A welding robot's forearm rolls about its own axis and carries a bending wrist in a fork. Datums: the roll axis and the arm's rear face.

- Rear: hollow shaft, 100 mm across, whose plain end goes 3 mm into the arm and bears there, eight M5 on an 86 circle, one 5 mm clocking pin; cable way of at least 40 mm on the axis. The fixed bearing housing ends 2 mm behind the rear face, which touches nothing.
- Cable liner inside the shaft: 48 mm spigot 15 mm long, two M4 on a 61 circle. The motors' leads pass 32 mm below the axis.
- Wrist axis 447 mm ahead. The wrist fills the space from 38 mm on the near side to 67 mm on the far side.
- Wrist drives: 56 mm spigots, 70 mm flanges, six M3 on a 63 circle, seated 52 mm out (near) and 75 mm out (far).
- Two motors, 40 mm square and 127 mm long, lie crosswise 48 mm below the axis, 79 and 159 mm ahead of the rear face. Their mounting faces are 62 mm out (near) and 70 mm out (far). Belts run 18 mm outside these.
- Zeroing the wrist: a 4 mm pin through the near beam, 24 mm behind the wrist axis and 59 mm below it, and a small plate on two M4 beside it.
- Wrist and payload: 7 kg. Peak roll torque: 52 N m.
- The shoulder has no torque to spare for extra mass.
- Spatter and dust; 1,500 a year.

The cable way decides the layout. The motors' cases reach up to 28 mm below the axis and the 41 mm bore reaches down to 20.5 mm, so the motors fit in a box under the cable. Ahead of that box the arm splits into two beams that straddle the wrist, with 3 mm of clearance on the near side and 2 mm on the far side.

Each beam is also its belt's housing: a channel open to the outside, closed by a screwed cover. Between the motor box and the wrist drives the floors are only 7 and 8 mm thick, and a pocket takes more metal out of both beams from inside.

A shape this hollow is best cast, and A356 keeps it light. It is sand cast on its side over two cores. All seats then face near, far or rear, so three machining directions finish it. The motor pads are milled areas with M4 threads, which leaves slotted motor plates free to slide and tension the belts.

The part in build123d (millimetres):

```python
"""Upper arm.

The origin lies on the roll axis, 193 mm behind the rear face; x points forward, z up, and -y is the near side.
"""

import math
from bisect import bisect
from collections import namedtuple
from functools import cache
from itertools import accumulate
from build123d import *

UPPER_LENGTH = 640
DRAFT, STOCK = 1, 3  # sand castings: degrees; machining stock
LEAD_IN = 0.5
PRESS = 0.01  # interference of a bearing's ring
PITCH = {3: 0.5, 4: 0.7, 5: 0.8, 6: 1, 8: 1.25, 10: 1.5, 12: 1.75}  # ISO 261
CLEAR = {3: 3.4, 4: 4.5, 5: 5.5, 6: 6.6, 8: 9, 10: 11, 12: 13.5, 16: 18}  # ISO 273
WAVE_FLANGE = 70
WAVE_CIRCLE = 63
WAVE_SPIGOT = 56
WAVE_SCREWS = range(0, 360, 60)
R_BEARING = (100, 150, 20)
R_BOLT_CIRCLE = 86
R_SHAFT = [(76, 160), (100 + PRESS, 160), (100 + PRESS, 174), (112, 174), (112, 178), (100, 178), (100, 196), (76, 196)]
R_DOWEL_ANGLE = 90
R_DOWEL = (5, 45)
R_DOWEL_OUT = (R_DOWEL[1] - R_SHAFT[-1][1] + R_SHAFT[0][1]) / 2  # at each end of the shaft
CABLE_BORE = 42
LINER_SEAT = 48
LINER_CIRCLE, LINER_ANGLES = 61, (30, 150)
MARK_D, MARK_DEEP = 3, 1  # witness dots, in line at an axis's zero: they tell the motor's turn, and the encoder the rest
ROOT_FACE, ROOT_D, ROOT_WALL = 193, 148, 215
UPPER_ROWS = [(196, -71, 71, -71, 71, 2), (216, -73, 61, -71, 74, 2.5), (246, -75, 52, -71, 79, 3.4), (300, -75, 44, -71, 82, 5), (400, -70, 30, -70, 82, 6), (500, -56, 20, -70, 82, 6)]
BAND, BAND_HALF = [(255, -39), (365, -39), (UPPER_LENGTH, 0)], 46  # middle line and outer half width of the belt housings
BELT_COVER_SCREWS = [(214, -43), (305, 2), (405, 8), (497, 21), (589, 34), (681, 5), (601, -47), (507, -60), (415, -73), (315, -80)]
Side = namedtuple("Side", "sign inner floor seat motor face")  # y of a beam's inner face, room floor, bearing seat, motor pad and cover face
B_SIDE, T_SIDE = Side(-1, -41, -48, -52, -62, -80), Side(1, 69, 77, 75, 70, 88)
FORK = [(ROOT_WALL, -27, 10), (258, -41, 60), (730, -41, 0), (730, 69, 0), (440, 69, 60), (395, 56, 60), (270, 56, 50), (ROOT_WALL, 27, 10)]  # x, y
FORK_POCKET, FORK_POCKET_Y = [(232, -8, 8), (380, -8, 8), (380, 16, 8), (232, 28, 8)], (-55, 68)  # lightens both beams from inside
MOTOR_BOX_TOP, MOTOR_BOX_END, MOTOR_DROP = -21, 391, -48
MOTOR_ROOM = [(214, -26, 3), (214, -50, 10), (240, -78, 10), (385, -76, 6), (385, -26, 3)]
MOTOR_DOOR = [(235, -26, 4), (235, -71, 8), (380, -71, 4), (380, -26, 4)]
ROOT_LUG = [(203, 30, 0), (238, 30, 0), (231, 67, 10), (203, 72, 4)]
FAR_NOSE = (92, UPPER_LENGTH + 11, 1)
NOSE_HOLE = (UPPER_LENGTH + 50, T_SIDE.face - 2, 0)
TIP_LOBE = [(588, -40, 0), (600, -60, 20), (619, -81, 14), (643, -79, 10), (664, -42, 10), (655, -30, 0)]
ZERO_SCREWS = [(643, -63), (650, -54)]
ZERO_PIN = (616, -59)
BELT_PITCH = 5
Belt = namedtuple("Belt", "teeth small large")
B_BELT, T_BELT = Belt(168, 15, 24), Belt(140, 10, 36)
PLATE_SLOTS = [(-13, 31), (13, 31)]
NEAR = (0, -1, 0)
FAR = (0, 1, 0)
UP = (0, 0, 1)
FORE = (1, 0, 0)
AFT = (-1, 0, 0)


def on(point, way, turn=0):
    """The frame at a point whose z looks along way."""
    across = Vector(way).cross(Vector(FAR if way[0] else FORE)).cross(Vector(way))
    return Location(Plane(point, across, way)) * Rot(0, 0, turn)


def at(frame, x=0, y=0, z=0):
    return tuple(round(v, 4) for v in (frame * Pos(x, y, z)).position)


def polar(radius, angle):
    return radius * math.cos(math.radians(angle)), radius * math.sin(math.radians(angle))


def circle(frame, d, angles, z=0):
    """Points on a bolt circle; a whole number of angles stands for so many, evenly spaced astride the x axis."""
    if isinstance(angles, int):
        angles = [(k + 0.5) * 360 / angles for k in range(angles)]
    return [at(frame, *polar(d / 2, a), z) for a in angles]


def at_y(y, spots):
    return [(x, y, z) for x, z in spots]


def pitch_radius(teeth):
    return teeth * BELT_PITCH / (2 * math.pi)


def belt_centres(belt):
    free, step = BELT_PITCH * (belt.teeth - (belt.small + belt.large) / 2), pitch_radius(belt.large - belt.small)
    return (free + math.sqrt(free ** 2 - 8 * step ** 2)) / 4


def motor_x(belt):
    return UPPER_LENGTH - math.sqrt(belt_centres(belt) ** 2 - MOTOR_DROP ** 2)


ROLL = on((0, 0, 0), FORE)


def outline(corners):
    """A polygon of (u, v, corner radius)."""
    with BuildSketch(mode=Mode.PRIVATE) as sketch:
        Polygon(*[c[:2] for c in corners], align=None)
        for u, v, radius in corners:
            if radius:
                fillet(sketch.vertices().sort_by_distance((u, v, 0))[0], radius)
    return sketch.face()


def oblong(u0, u1, v0, v1, radius=0):
    return outline([(u0, v0, radius), (u1, v0, radius), (u1, v1, radius), (u0, v1, radius)])


def disc(d, u=0, v=0):
    return Face(Wire.make_circle(d / 2, Plane((u, v, 0))))


def egg(large, small, apart):
    """Two circles on the u axis, and their common tangents."""
    angle = math.degrees(math.acos((large - small) / 2 / apart))
    (u0, v0), (u1, v1) = polar(large / 2, angle), polar(small / 2, angle)
    with BuildSketch(mode=Mode.PRIVATE) as sketch:
        with BuildLine():
            ThreePointArc((u0, v0), (-large / 2, 0), (u0, -v0))
            Line((u0, -v0), (apart + u1, -v1))
            ThreePointArc((apart + u1, -v1), (apart + small / 2, 0), (apart + u1, v1))
            Line((apart + u1, v1), (u0, v0))
        make_face()
    return sketch.face()


def laid(shape, way, level):
    """A sketch in (x, y), (x, z) or (y, z), set at a level along the third axis and looking along way."""
    plane = Plane.YZ.offset(level) if way[0] else Plane.XZ.offset(-level) if way[1] else Plane.XY.offset(level)
    face = plane * shape
    return face if face.normal_at().dot(Vector(way)) > 0 else -face


def pad(shape, way, start, end, edge=0, draft=DRAFT, mode=Mode.ADD):
    """Extrudes a sketch from one level to another, with draft and a rounded far edge."""
    with BuildPart(mode=Mode.PRIVATE) as block:
        extrude(laid(shape, way, start), abs(end - start), taper=draft)
        if edge:
            fillet(block.faces().sort_by(Axis((0, 0, 0), way))[-1].edges(), edge)
    add(block.part, mode=mode)


def prism(shape, way, start, end, mode=Mode.ADD):
    extrude(laid(shape, way, start), abs(end - start), mode=mode)


def rod(frame, d, start, end, mode=Mode.ADD):
    with Locations(frame * Pos(0, 0, (start + end) / 2)):
        Cylinder(d / 2, abs(end - start), mode=mode)


def turned(profile):
    """A closed profile of (diameter, z), revolved about z."""
    with BuildPart(mode=Mode.PRIVATE) as ring:
        with BuildSketch(Plane.XZ):
            Polygon(*[(d / 2, z) for d, z in profile], align=None)
        revolve(axis=Axis.Z)
    return ring.part


def section(x, y0, y1, z0, z1, n):
    """A superellipse of fullness n across X, widest at z = 0, from where both halves lean in with draft."""
    y, half, edges = (y0 + y1) / 2, (y1 - y0) / 2, []
    for high in (z1, z0):
        if abs(high) < 1e-6:
            edges.append(Edge.make_line((x, y1, 0), (x, y0, 0)))
            continue
        lean = min(math.tan(math.radians(1.5 * DRAFT)) * abs(high), 0.6 * half)
        turns = [k * math.pi / 400 for k in range(401)]
        rise = [abs(math.sin(t)) ** (2 / n) if 0 < k < 400 else 0 for k, t in enumerate(turns)]
        fine = [Vector(x, y + (half - lean * r) * math.copysign(abs(math.cos(t)) ** (2 / n), math.cos(t)), high * r) for t, r in zip(turns, rise)]
        run = [0, *accumulate((b - a).length for a, b in zip(fine, fine[1:]))]
        spots = [(bisect(run, s := run[-1] * k / 16) - 1, s) for k in range(1, 16)]
        points = [fine[0], *(fine[i] + (fine[i + 1] - fine[i]) * ((s - run[i]) / (run[i + 1] - run[i])) for i, s in spots), fine[-1]]
        ways = [Vector(0, -lean, way * high).normalized() * (run[-1] / 16) for way in (1, -1)]
        edges.append(Edge.make_spline(points, ways, parameters=list(range(17)), scale=False))
    return Wire(edges)


def sculpted(rows, plane, count, mode=Mode.ADD):
    """Lofts rows of section() through evenly spaced stations, on curves that never overshoot them."""
    steps = [math.hypot(b[0] - a[0], max(abs(v - u) for u, v in zip(a[1:5], b[1:5]))) for a, b in zip(rows, rows[1:])]
    rates = [[(v - u) / h for u, v in zip(a, b)] for a, b, h in zip(rows, rows[1:], steps)]
    slopes = [rates[0], *([2 * p * q / (p + q) if p * q > 0 else 0 for p, q in zip(a, b)] for a, b in zip(rates, rates[1:])), rates[-1]]
    stations = []
    for i in range(count):
        s, k = i * sum(steps) / (count - 1), 0
        while k < len(steps) - 1 and s > steps[k]:
            s, k = s - steps[k], k + 1
        t, h = s / steps[k], steps[k]
        stations.append([(1 + 2 * t) * (1 - t) ** 2 * a + t * (1 - t) ** 2 * h * p + t * t * (3 - 2 * t) * b + t * t * (t - 1) * h * q
                         for a, b, p, q in zip(rows[k], rows[k + 1], slopes[k], slopes[k + 1])])
    add(Solid.make_loft([plane * section(*row) for row in stations]), mode=mode)


Cut = namedtuple("Cut", "kind name way spots size depth rough above", defaults=(0, 0))


def faced(name, way, centre, size):
    """A flat face over an oblong, open all round."""
    return Cut("face", name, way, [centre], size, 0, 0, STOCK + 2)


def milled(name, way, centre, size, above):
    """A flat floor over an oblong with corners of 7."""
    return Cut("pocket", name, way, [centre], size, 0, 0, above)


def sunk(name, way, spots, d, above, rough=0):
    """A round floor: a spot face, counterbore or room. rough: the hole that is there already."""
    return Cut("sink", name, way, spots, d, 0, rough, above)


def seat(name, way, spot, d, depth, rough):
    """A fitting bore with a lead-in."""
    return Cut("seat", name, way, [spot], d, depth, rough)


def drilled(name, way, spots, d, depth, above=0):
    return Cut("drill", name, way, spots, d, depth, 0, above)


def reamed(name, way, spots, d, depth):
    return Cut("ream", name, way, spots, d, depth)


def tapped(name, way, spots, d, depth, above=0):
    return Cut("tap", name, way, spots, d, depth, 0, above)


def pilot_hole(cut):
    """Diameter and depth of the hole that is drilled ahead of a tap or reamer."""
    if cut.kind == "ream":
        return cut.size - 0.2, cut.depth + 1
    return round(cut.size - PITCH[cut.size] + 0.01, 1), cut.depth + 2 * PITCH[cut.size]


def cut_profile(cut):
    """What a round feature takes away, as (diameter, height over its spot)."""
    d, low, high = cut.size, -cut.depth, cut.above
    if cut.kind == "seat":
        return [(0, low), (d, low), (d, -LEAD_IN), (d + 2 * LEAD_IN, 0), (0, 0)]
    if cut.kind == "spigot":
        return [(d, 0), (cut.rough, 0), (cut.rough, high), (d - 2 * LEAD_IN, high), (d, high - LEAD_IN)]
    if cut.kind == "dot":
        return [(0, low - 0.3 * d), (d, low), (d, high), (0, high)]
    if cut.kind == "countersink":
        return [(0, low), (d, low), (d, (d - cut.rough) / 2), (cut.rough, 0), (0, 0)]
    if cut.kind in ("tap", "ream"):
        pilot, depth = pilot_hole(cut)
        return [(0, -depth - 0.18 * pilot), (pilot, -depth), (pilot, low), (d, low), (d, high), (0, high)]
    return [(0, low), (d, low), (d, high), (0, high)]


def machine(cuts):
    """Takes the listed faces, seats and holes out of the piece that is being built: faces first, then holes."""
    faces, holes = [], []
    for cut in cuts:
        if cut.kind == "slot":
            tool = extrude(Pos(-cut.size[1] / 2, 0) * egg(cut.size[0], *cut.size), cut.depth, dir=-Vector(cut.way), mode=Mode.PRIVATE)
            faces.extend(on(spot, UP, math.degrees(math.atan2(spot[1], spot[0])) + 90) * tool for spot in cut.spots)
            continue
        if cut.kind in ("face", "pocket"):
            u, v = cut.size[0] / 2, cut.size[1] / 2
            tool = extrude(oblong(-u, u, -v, v, 7 * (cut.kind == "pocket")), cut.above, mode=Mode.PRIVATE)
        else:
            tool = turned(cut_profile(cut))
        (holes if cut.kind in ("drill", "tap", "ream") else faces).extend(on(spot, cut.way) * tool for spot in cut.spots)
    for tools in (faces, holes):
        if tools:
            add(tools, mode=Mode.SUBTRACT)


def scalloped(shape, spots, radius, blend):
    """An outline that steps aside round screws on its edge."""
    with BuildSketch(mode=Mode.PRIVATE) as sketch:
        add(shape)
        with Locations(*spots):
            Circle(radius, mode=Mode.SUBTRACT)
        rim = shape.outer_wire()
        fillet([v for v in sketch.vertices() if rim.distance_to(v) < 1e-4 and any(abs(math.dist((v.X, v.Y), s) - radius) < 1e-4 for s in spots)], blend)
    return sketch.face()


@cache
def band(half):
    """The outline of a belt room, so far to each side of its middle line."""
    with BuildSketch(mode=Mode.PRIVATE) as sketch:
        with BuildLine():
            FilletPolyline(*BAND, radius=300)
            offset(amount=half)
        make_face()
    return sketch.face()


@cache
def belt_room():
    return scalloped(band(BAND_HALF - 5), BELT_COVER_SCREWS, 5.5, 4)


def plate_screws(side, belt):
    return [(motor_x(belt) + u, side.motor, MOTOR_DROP + v) for u, v in PLATE_SLOTS]


def beam_cuts(side, belt):
    way, pivot = (0, side.sign, 0), (UPPER_LENGTH, side.seat, 0)
    return [faced("cover face", way, (448, side.face, -20), (490, 140)),
            tapped("cover screws", way, at_y(side.face, BELT_COVER_SCREWS), 4, 10),
            milled("motor pad", way, (round(motor_x(belt)) + 1, side.motor, MOTOR_DROP + 5.5), (56, 70), 9),
            tapped("motor plate", way, plate_screws(side, belt), 4, 10),
            sunk("pivot face", way, [pivot], WAVE_FLANGE + 1, abs(side.face - side.seat), 0),
            seat("pivot bore", way, pivot, WAVE_SPIGOT, abs(side.seat - side.inner) + 1, 0),
            tapped("pivot screws", way, circle(on(pivot, way), WAVE_CIRCLE, WAVE_SCREWS), 3, 7.5)]


UPPER_ARM_CUTS = [
    *beam_cuts(B_SIDE, B_BELT),
    tapped("zero plate", NEAR, at_y(B_SIDE.seat, ZERO_SCREWS), 4, 13),
    reamed("zeroing pin", NEAR, at_y(B_SIDE.seat, [ZERO_PIN]), 4, 12),
    drilled("zero mark of R", NEAR, [(ROOT_FACE + 3.5, -ROOT_D / 2, 0)], MARK_D, MARK_DEEP),
    *beam_cuts(T_SIDE, T_BELT),
    drilled("hole in the nose", FAR, [NOSE_HOLE], CLEAR[3], NOSE_HOLE[1] - T_SIDE.inner + 1),
    faced("root face", AFT, (ROOT_FACE, 0, 0), (ROOT_D + 6, ROOT_D + 6)),
    seat("shaft register", AFT, (ROOT_FACE, 0, 0), R_BEARING[0] + 0.03, 3, 30),
    seat("liner", AFT, (ROOT_FACE + 3, 0, 0), LINER_SEAT, 16, 30),
    sunk("cable bore", AFT, [(ROOT_WALL + 1, 0, 0)], CABLE_BORE - 1, 5, 30),
    sunk("way for the motors' leads", AFT, [(ROOT_WALL + 2, 0, -32)], 18, 21),
    tapped("liner screws", AFT, circle(ROLL, LINER_CIRCLE, LINER_ANGLES, ROOT_FACE + 3), 4, 9),
    drilled("dowel hole", AFT, circle(ROLL, R_BOLT_CIRCLE, [R_DOWEL_ANGLE], ROOT_FACE + 3), CLEAR[R_DOWEL[0]], R_DOWEL_OUT + 1.5),
    tapped("shaft bolts", AFT, circle(ROLL, R_BOLT_CIRCLE, 8, ROOT_FACE + 3), 5, 12)]


@cache
def upper_arm_body():
    with BuildPart() as body:
        sculpted([(x, low, high, -far, -near, n) for x, low, high, near, far, n in UPPER_ROWS], Plane.XZ, 20)
        rod(ROLL, ROOT_D, ROOT_FACE - STOCK, ROOT_FACE + 7)
        for side in (B_SIDE, T_SIDE):
            pad(band(BAND_HALF + 1.5), (0, side.sign, 0), 0, side.face + 2 * side.sign)
        pad(outline(ROOT_LUG), FAR, 0, 64, 2)
        pad(disc(*FAR_NOSE), FAR, 0, T_SIDE.face - 2, 2)
        pad(outline(TIP_LOBE), NEAR, 0, B_SIDE.seat, 2)
    return body.part


@cache
def upper_arm_core():
    with BuildPart() as core:
        prism(outline(FORK), UP, -120, 110)
        prism(oblong(180, MOTOR_BOX_END, -140, MOTOR_BOX_TOP, 8), FAR, -60, 90, Mode.SUBTRACT)
        prism(outline(MOTOR_ROOM), FAR, -54, 62)
        prism(outline(MOTOR_DOOR), FAR, -110, 118)
        prism(outline(FORK_POCKET), FAR, *FORK_POCKET_Y)
        rod(ROLL, CABLE_BORE - 8, 180, ROOT_WALL + 2)
        rod(ROLL, ROOT_D + 12, 160, ROOT_FACE - STOCK)
        for side in (B_SIDE, T_SIDE):
            with BuildPart():
                prism(belt_room(), (0, side.sign, 0), side.floor, side.face + 30 * side.sign)
                if side is B_SIDE:  # pads for the motor plate and the reducer
                    pad(oblong(190, MOTOR_BOX_END, -100, 20), NEAR, side.inner, side.motor - 2, draft=2, mode=Mode.SUBTRACT)
                    pad(disc(100, UPPER_LENGTH), NEAR, side.inner, side.seat - 2, draft=2, mode=Mode.SUBTRACT)
    return core.part


body = upper_arm_body()
core = upper_arm_core()
cuts = UPPER_ARM_CUTS

with BuildPart() as piece:
    add(body)
    add(core, mode=Mode.SUBTRACT)
    machine(cuts)

result = piece.part
```
